A plastic side panel needs an upper fixing point on a steel frame, at four places per machine, so 8,000 a year.

Take the axis of the panel's M4 countersunk screw as datum, and the panel's inner face as zero depth. The frame's 6 mm top plate ends 4 mm behind that face. Its underside is 11 mm above the screw axis and its top 17 mm above. The plate's edge is straight for 24 mm there, centred on the screw. The panel is 3 mm thick and its screw 8 mm long.

Allow for someone pulling at the panel with 200 N at the screw. Dry indoor use, and the panel must come off repeatedly.

The gap between plate edge and panel is 4 mm, so a flat piece of 4 mm S235 fills it and is welded to the plate's edge. It is laser-cut, 18 mm wide and 23 high with 2 mm corners.

It stops 1 mm below the plate's top, which leaves a step for the weld and keeps the bead off the upper face. Below the screw axis it runs on for 7 mm.

The screw leaves 5 mm behind the panel, so an M4 thread through the full 4 mm is used completely. It is tapped after welding. Pulled with 200 N on an 11 mm lever, the tab bends at 46 MPa, far below yield.

The bead in the step can't hold that pull alone: it is 1 mm high, and on its lever of 16 mm it would see over 1000 MPa. So a 3 mm fillet, 18 mm long, also joins the plate's underside to the tab's back. The tab then bears on the plate's edge 5 mm higher up, and the fillet takes 200 × 16 / 5 = 640 N, which is 17 MPa on its 2.1 mm throat.

CAD program (build123d, mm):

```python
"""Panel tab."""

from functools import cache
from math import radians, sin, tan
from build123d import *

HIGH_SCREW_Z = 127
PLATE_T = 4
TOP_Z = 144
TAB_W = 18
CUT = Mode.SUBTRACT


def outline(points):
    """A closed polygon; a third number rounds that corner."""
    corners, edges = [], []
    for before, here, after in zip(points[-1:] + points[:-1], points, points[1:] + points[:1]):
        at = Vector(*here[:2])
        if len(here) == 2 or not here[2]:
            corners.append((at,))
            continue
        u, v = (Vector(*before[:2]) - at).normalized(), (Vector(*after[:2]) - at).normalized()
        half, r = radians(u.get_angle(v)) / 2, here[2]
        corners.append((at + u * (r / tan(half)), at + (u + v).normalized() * (r / sin(half) - r), at + v * (r / tan(half))))
    for here, after in zip(corners, corners[1:] + corners[:1]):
        if len(here) == 3:
            edges.append(Edge.make_three_point_arc(*here))
        if (after[0] - here[-1]).length > 1e-6:
            edges.append(Edge.make_line(here[-1], after[0]))
    return Face(Wire(edges))


def prism(face, start, end, plane=Plane.XY, mode=Mode.ADD, taper=0):
    """Extrudes a sketch between two offsets of a plane."""
    face = face if face.normal_at().Z * (end - start) > 0 else -face
    extrude(plane.offset(start) * face, abs(end - start), taper=taper, mode=mode)


def rounds(d, points, start, end, plane=Plane.XY, mode=Mode.ADD, d_end=None):
    """Cylinders, or cones that end at d_end, on points of a plane and between two of its offsets."""
    places = [Plane(plane.from_local_coords((*p, start)), z_dir=plane.z_dir * (end - start)) for p in points]
    add([Solid.make_cone(d / 2, d_end / 2, abs(end - start), at) if d_end else Solid.make_cylinder(d / 2, abs(end - start), at) for at in places], mode=mode)


def holes(d, points, start, end, plane=Plane.XY, d_end=None):
    rounds(d, points, start, end, plane, CUT, d_end)


def box_outline(x0, x1, y0, y1, r=0):
    return outline([(x0, y0, r), (x1, y0, r), (x1, y1, r), (x0, y1, r)])


TAB_FOOT = HIGH_SCREW_Z - 7


@cache
def make_panel_tab():
    """Welded to the top plate's edge; takes a side panel's upper screw. y is up, with the screw's axis at y = 127; z = 0 lies on the plate's edge, z = 4 on the panel's inner face."""
    with BuildPart() as part:
        prism(box_outline(-TAB_W / 2, TAB_W / 2, TAB_FOOT, TOP_Z - 1, 2), 0, PLATE_T)
        holes(4, [(0, HIGH_SCREW_Z)], 0, PLATE_T)
    return part.part


result = make_panel_tab()
```
